- Ends a drone's body, carries its tailplane and lets out cooling air.
- Datum: x from the centre plane, y aft, z up from the ground.
- Body mouth at y 1,070: about 118 mm wide and 123 high, in 1.5 mm skin. The body is a lower and an upper shell, glued together at z 215 after this part is laid in the lower one.
- A tailplane half meets each side at x ±62. Its symmetrical section is 148 mm long from y 1,085 and 15 thick, centred on z 215.
- Through it at z 215 pass a 10 mm spar at y 1,112 and servo leads at y 1,174. The ends of two 3 mm elevator rods enter at y 1,190.
- It also holds a stub aerial with a 6.2 mm thread, pointing down at y 1,125, and a 12 mm button on the upper starboard side at y 1,092.
- Tail lift: 34 N at 23 m/s.
- −10 to 40 °C, dry; 100 yearly.

Body, wing roots and several seats meet in one small piece. Sintered PA12 makes them together, with no joints and no tool for 100 a year.

A 2 mm thick spigot reaches 14 mm into the body, 1.7 mm under its outer surface. That leaves 0.2 mm for glue inside the 1.5 mm skin. The spigot widens forward with the body, to about 120 mm against 115 inside the mouth, so it cannot slide in from behind: the lower shell takes it from above, and the upper shell closes over it. Behind the seam the wall is 1.5 mm.

Short wing roots grow out to x ±62, so each tailplane half meets a flat face of its own section. The spar passes through both roots in 10.3 mm holes and carries the 34 N across. A 6 mm way takes the leads, and 3.3 mm bores let the elevator rods turn.

Six slots of 4 × 24 mm underneath release the air. The aerial and button each have a thickened flat seat, 12 and 17 mm across, because their flanges would not sit on a curved wall.

CAD program (FreeCAD, mm):

```python
"""Tail cone."""

import math
import FreeCAD as App
import Part
from FreeCAD import Vector

GLUE = 0.2
PLAY = 0.3  # of a bonded seat in a laser-cut or sintered piece
WAIST = 215
POD = (
    (-76, 0, 226, 226, 226, 2.2, 2.2),
    (-71, 21, 210, 243, 226, 2.3, 2.3),
    (-58, 39, 198, 259, 225, 2.4, 2.5),
    (-26, 63, 182, 286, 222, 2.7, 2.9),
    (24, 87, 165, 320, 218, 3.2, 3.6),
    (74, 101, 153, 343, 216, 3.8, 4.0),
    (122, 106, 146, 355, WAIST, 4.4, 4.3),
    (230, 108, 137, 364, WAIST, 4.8, 4.4),
    (330, 108, 130, 361, WAIST, 5.0, 4.4),
    (480, 108, 120, 349, WAIST, 5.0, 4.0),
    (640, 107, 111, 333, WAIST, 5.0, 3.6),
    (780, 101, 107, 314, WAIST, 4.4, 3.2),
    (920, 86, 112, 292, WAIST, 3.6, 2.9),
    (1060, 61, 138, 265, WAIST, 2.9, 2.6),
    (1180, 36, 175, 242, WAIST, 2.4, 2.4),
    (1240, 19, 198, 229, WAIST, 2.2, 2.2),
    (1262, 0, WAIST, WAIST, WAIST, 2.1, 2.1),
)
POD_WALL, DRAFT, LEDGE = 1.5, 1.8, 2
TAIL_SEAM = 1070
AERIAL_Y = 1125
VENT = (4, 24)
VENT_PITCH = 9
OUTLET_Y = 1095
ARMING_AT = (1092, 128)
STUB_X = 62
TAILPLANE = (1085, 148)
TAIL_THICKNESS = 0.10
ELEVATOR_Y = 1190
TAIL_SPAR_Y = 1112
TAIL_SPAR_D = 10
TAIL_WIRE_Y = 1174
TAIL_WALL, EDGE = 1.0, 0.45
HINGE_BORE = 3.3


def rod(d, z0, z1, origin, axis):
    """A cylinder from z0 to z1 along the axis through origin."""
    return Part.makeCylinder(d / 2, z1 - z0, origin + axis * z0, axis)


def block(x0, x1, y0, y1, z0, z1):
    return Part.makeBox(x1 - x0, y1 - y0, z1 - z0, Vector(x0, y0, z0))


def spread(rows, y):
    """Stations as angles from tip to tip, so that both ends close round."""
    return math.acos(min(1, max(-1, 1 - 2 * (y - rows[0][0]) / (rows[-1][0] - rows[0][0]))))


def row_at(rows, y):
    """The row at station y, on curves that pass through the given rows and never overshoot them."""
    keys = [spread(rows, r[0]) for r in rows]
    steps = [b - a for a, b in zip(keys, keys[1:])]
    rates = [[(v - u) / h for u, v in zip(a[1:], b[1:])] for a, b, h in zip(rows, rows[1:], steps)]
    slopes = [rates[0], *([2 * p * q / (p + q) if p * q > 0 else 0 for p, q in zip(a, b)] for a, b in zip(rates, rates[1:])), rates[-1]]
    angle = spread(rows, y)
    k = min(sum(key <= angle for key in keys) - 1, len(steps) - 1)
    h = steps[k]
    t = (angle - keys[k]) / h
    return [(1 + 2 * t) * (1 - t) ** 2 * a + t * (1 - t) ** 2 * h * p + t * t * (3 - 2 * t) * b + t * t * (t - 1) * h * q for a, b, p, q in zip(rows[k][1:], rows[k + 1][1:], slopes[k], slopes[k + 1])]


def skin_point(rows, y, turn):
    """The point of the skin at station y, turn degrees round from the port waist. It has draft from the waist, where the body's two shells meet."""
    half, low, high, waist, n_low, n_high = row_at(rows, y)
    c, s = math.cos(math.radians(turn)), math.sin(math.radians(turn))
    depth, n = (high - waist, n_high) if s > 0 else (waist - low, n_low)
    reach = (abs(c) ** n + abs(s) ** n) ** (-1 / n)
    lean = math.tan(math.radians(DRAFT)) * reach
    half = half - lean * abs(s) * depth
    return Vector(half * reach * c, y, waist + depth * reach * s)


def skin_normal(rows, y, turn):
    along = skin_point(rows, y + 0.05, turn) - skin_point(rows, y - 0.05, turn)
    return along.cross(skin_point(rows, y, turn + 0.5) - skin_point(rows, y, turn - 0.5)).normalize()


def hoop(rows, y, wall, flat=False, count=40):
    """The closed outline at station y, wall inside the skin."""
    points = [skin_point(rows, y, a) - skin_normal(rows, y, a) * wall for a in (360 * k / count - 135 for k in range(count))]
    if flat:
        level = sum(p.y for p in points) / count
        points = [Vector(p.x, level, p.z) for p in points]
    curve = Part.BSplineCurve()
    curve.interpolate(Points=points, PeriodicFlag=True, Parameters=[float(k) for k in range(count + 1)])
    return Part.Wire([curve.toShape()])


def body(rows, wall=0.0, count=44):
    """The smooth solid through the rows, or the room inside a wall."""
    ys = [rows[0][0] + (rows[-1][0] - rows[0][0]) * (1 - math.cos(0.03 + (math.pi - 0.06) * k / count)) / 2 for k in range(count + 1)]
    return Part.makeLoft([hoop(rows, y, wall, flat=y in (ys[0], ys[-1])) for y in ys], True, False, False, 8)


def foil_point(chord, thickness, edge, s, face):
    """The point at the fraction s of the chord on the upper (1) or lower (-1) face of a NACA four-digit section with a blunt edge."""
    half = 5 * thickness * (0.2969 * math.sqrt(s) - 0.126 * s - 0.3516 * s**2 + 0.2843 * s**3 - 0.1036 * s**4)
    return Vector(0, s * chord, face * (chord * half + edge * s))


def foil_points(x, lead, chord, thickness, edge=EDGE, wall=0, end=1, count=14):
    """From the upper trailing edge round the nose to the lower one, wall inside the face, cut off at the fraction end."""
    def at(k):
        return foil_point(chord, thickness, edge, end * (1 - math.cos(k / count * math.pi / 2)), 1 if k < 0 else -1)

    ways = [(at(k + 0.01) - at(k - 0.01)).normalize() for k in range(-count, count + 1)]
    return [Vector(x, lead - wall * way.z, wall * way.y) + at(k) for k, way in zip(range(-count, count + 1), ways)]


def foil(points):
    curve = Part.BSplineCurve()
    curve.interpolate(Points=points, Parameters=[float(k) for k in range(len(points))])
    return Part.Wire([curve.toShape(), Part.LineSegment(points[-1], points[0]).toShape()])


RIM_FACE, RIM_BACK = POD_WALL + GLUE, POD_WALL + GLUE + LEDGE


def vents(y, z0, z1):
    width, length = VENT
    return [Part.makeBox(width, length, z1 - z0, Vector(k * VENT_PITCH - width / 2, y - length / 2, z0)) for k in (-2.5, -1.5, -0.5, 0.5, 1.5, 2.5)]


def tail_body(x0, x1, wall=0, end=1):
    sections = [foil(foil_points(x, *TAILPLANE, TAIL_THICKNESS, wall=wall, end=end)) for x in (x0, x1)]
    return Part.makeLoft(sections, True, True).translated(Vector(0, 0, WAIST))


cone = body(POD).common(block(-80, 80, TAIL_SEAM, 1300, 100, 300))
cone = cone.fuse(tail_body(-STUB_X, STUB_X))  # the tailplane's roots
# spigot into the shells
spigot = body(POD, RIM_FACE).common(block(-80, 80, TAIL_SEAM - 14, TAIL_SEAM + 3, 100, 300))
cone = cone.fuse(spigot).removeSplitter()

room = body(POD, POD_WALL).common(block(-80, 80, TAIL_SEAM + 3, 1300, 100, 300))
cone = cone.cut(room)
cone = cone.cut(body(POD, RIM_BACK))
cone = cone.cut(tail_body(4 - STUB_X, STUB_X - 4, TAIL_WALL + 0.2, 0.66))

for y, d in ((TAIL_SPAR_Y, TAIL_SPAR_D + PLAY), (TAIL_WIRE_Y, 6), (ELEVATOR_Y, HINGE_BORE)):
    cone = cone.cut(rod(d, -STUB_X - 1, STUB_X + 1, Vector(0, y, WAIST), Vector(1, 0, 0)))
for vent in vents(OUTLET_Y, 130, 180):
    cone = cone.cut(vent)

aerial = skin_point(POD, AERIAL_Y, -90), skin_normal(POD, AERIAL_Y, -90)
cone = cone.fuse(rod(12, -3, 0.4, *aerial)).removeSplitter()
cone = cone.cut(rod(6.5, -4, 1, *aerial))

# seat of the arming button
arming = skin_point(POD, *ARMING_AT), skin_normal(POD, *ARMING_AT)
cone = cone.fuse(rod(17, -4, 0.4, *arming)).removeSplitter()
cone = cone.cut(rod(12 + PLAY, -6, 1, *arming))

result = cone
Part.show(result)
```
